When a hose line on the waste cap is not in use, its port has to be shut, or vapour escapes past the exhaust filter. This is the closure for it.

The port is 1/8 NPT in PTFE: 10.24 mm at the mouth, 0.941 mm pitch, taper 1:16, tapped 8.5 mm deep. The next hose port's centre is 20 mm away and may hold a connector with an 11.6 mm flange. People fit and remove the closure with bare or gloved fingers, many times, and no tool should be needed.

It sees liquid and vapour of methanol, acetonitrile, ethanol and water at 5 to 60 °C, without pressure. Three go with each cap: 18,000 a year.

The taper thread can seal by itself, so the plug is one solid piece with no ring to lose or to swell. PTFE resists all four liquids. It is turned from rod, because it cannot be injection moulded.

The thread is 6.7 mm long, with a chamfered tip to find the port. It goes in 4.1 mm by hand. Each further turn adds 0.06 mm of tightness on the diameter, which soft PTFE takes up without a tool.

Behind the thread is a neck, 8.5 mm across and 2 mm long. The threading tool runs out there, and it keeps the head off the port's face, so that the taper and not the head decides when the plug is tight.

The head is 12 mm across and 7 mm high, and is to be knurled for gloved fingers. Beside an 11.6 mm flange at 20 mm pitch it leaves about 8 mm.

CAD program (FreeCAD, mm):

```python
"""Hose plug."""

import FreeCAD as App
import Part
from FreeCAD import Vector

NPT = 10.24  # 1/8 NPT hose port, at its mouth
NPT_TAPER, NPT_HAND_TIGHT, NPT_LENGTH = 1 / 16, 4.1, 6.7
HOSE_PLUG = (12, 8.5, NPT_LENGTH, 8.7)
PLUG_HEAD_H = 7


def turned(*profile):
    """A profile of (radius, height) revolved about Z."""
    points = [Vector(r, 0, z) for r, z in profile]
    section = Part.Face(Part.makePolygon(points + points[:1]))
    return section.revolve(Vector(0, 0, 0), Vector(0, 0, 1), 360)


def npt_r(length):
    """The radius of a male 1/8 NPT thread, so far from its tip."""
    return (NPT + (length - NPT_HAND_TIGHT) * NPT_TAPER) / 2


NPT_END = [(npt_r(0) - 0.8, 0), (npt_r(0.8), 0.8), (npt_r(NPT_LENGTH), NPT_LENGTH)]

head, neck, start, under = HOSE_PLUG
result = turned(
    (0, 0),
    *NPT_END,
    (neck / 2, start),
    (neck / 2, under),
    (head / 2, under),
    (head / 2, under + PLUG_HEAD_H),
    (0, under + PLUG_HEAD_H),
)
Part.show(result)
```
